A pool robot sucks up dirt through a mouth 170 mm wide in its floor and only ever cleans while driving forward. Dirt that slips past behind the mouth is lost, so a flexible barrier is needed there.
- The robot's floor is 2.4 mm thick; its underside runs 10 mm above the pool floor.
- Four holes of 3.2 mm stand in a row 11 mm behind the mouth's rear edge, at 19 and 57 mm each side of the middle.
- Free room under the floor: from the mouth's edge to 11 mm behind the row of holes.
- It covers the mouth's full width, yields to tile edges and small stones, and does not drag on a flat floor.
- Fitted and replaced by hand from below, without tools.
- Chlorinated water; 10,000 a year.

The barrier has to bend and its fixing has to stretch, so both are one piece of injection-moulded TPE. A strip 11 mm wide and 2 mm thick lies against the robot's floor over the full 170 mm. From it a lip hangs down, 2.6 mm thick at its root and 1.2 mm at its edge, so that the bend spreads over its whole height instead of gathering at the root. It ends 1 mm above the pool floor: close enough to hold back most dirt, and free of drag on flat ground.

Four studs fit the 3.2 mm holes. Each has a barb 4.4 mm across that snaps out above the 2.4 mm floor, and a tapered end that leads it through. Pulling hard brings them out again. The barbs strip out of the mould without slides, because the material is soft.

The part in CadQuery (millimetres):

```python
"""Scraper. X runs across the robot, y to its rear, z up; the origin lies on the underside of the robot's floor, in the middle of the row of holes."""

import cadquery as cq

WALL = 2.4
FLOOR_Z = 10
MOUTH = (85, -76, -51)  # half width, for the 170 mm cleaning width; the front and rear edges count from the robot's own origin and are not used here
STUDS = (-57, -19, 19, 57)
STUD_D = 3.2


def stud(x):
    """A soft stud that is pushed through a wall, from z = 0 upwards."""
    r = STUD_D / 2
    return (
        cq.Workplane("XZ", origin=(x, 0, 0))
        .polyline([(0, 0), (r, 0), (r, WALL), (r + 0.6, WALL),
                   (r + 0.6, WALL + 0.5), (0.9, WALL + 3), (0, WALL + 3)])
        .close()
        .revolve(360, (0, 0), (0, 1))
    )


scraper = (
    cq.Workplane("YZ")
    .polyline([(-5, 0), (-5, -2), (1, -2), (1.8, 1 - FLOOR_Z), (3, 1 - FLOOR_Z), (3.6, -2), (6, -2), (6, 0)])
    .close()
    .extrude(MOUTH[0], both=True)
)
for x in STUDS:
    scraper = scraper.union(stud(x))

result = scraper
```
